Background: a robot's inner frame is lowered into a sheet-metal tub with play at each side. At every wheel that gap must be filled before the wheel's bearing housing is bolted on from outside, or the bolts would pull the thin wall in.

Datum: the wheel's axis.

- The gap lies between the tub's flat wall and a flat frame plate. It is 1 mm nominally, and 0.5 to 1.5 mm in practice.
- The housing's 68 mm pilot passes through on the axis.
- Four M8 screws pass on a 90 mm circle, at 45° to the vertical.
- The tub's bottom bend begins 69 mm below the axis. The frame plate ends 69 mm above it.
- The part goes in from above, before the housing.
- Worst wheel load: 392 N upward and 314 N sideways at the tyre, 165 mm below the axis.
- Quantity: 800 a year.

Only compression acts here, so a flat plate of the gap's thickness does the job. I cut it by laser from 1 mm 5052-H32 sheet. The same outline in other sheet thicknesses covers gaps from 0.5 to 1.5 mm, with no tool to change.

The plate is 108 mm wide and 138 mm high. Its lower edge stops exactly where the tub's bend begins, so it lies flat on the wall, and its upper edge is flush with the frame plate, where fingers can reach it. The width leaves 22 mm from each screw's centre to the side edge.

The screw holes are closed, not open slots, so metal lies all round each M8 under clamping. That is possible because the plate is in place before any screw. The holes are 9 mm and the middle one is 69 mm, 1 mm over the pilot: the housing is centred by the frame, and the shim must not fight it.

CAD program (CadQuery, mm):

```python
"""Frame shim. Slid down between side plate and tub, round a wheel's axis"""

import cadquery as cq

CLEAR = {3: 3.4, 4: 4.5, 5: 5.5, 6: 6.6, 8: 9.0}  # ISO 273 medium
TYRE_R = 165
SHEET = 2
TUB_FLOOR = 92
PLATE_TOP = 234
FRAME_SHIM = 1  # the frame goes in with this gap a side; shims of 0.5 to 1.5 close it at each wheel
HOUSING_PILOT_R = 34
HOUSING_BOLT_R = 45

bottom = TUB_FLOOR + 2 * SHEET - TYRE_R
top = PLATE_TOP - TYRE_R

shim = (
    cq.Workplane("XY")
    .moveTo(0, (bottom + top) / 2)
    .rect(2 * (HOUSING_BOLT_R + 9), top - bottom)
    .extrude(-FRAME_SHIM)
    .edges("|Z")
    .fillet(5)
    .faces(">Z")
    .workplane(origin=(0, 0, 0))
    .hole(2 * HOUSING_PILOT_R + 1)
    .polarArray(HOUSING_BOLT_R, 45, 360, 4)
    .hole(CLEAR[8])
)

result = shim
```
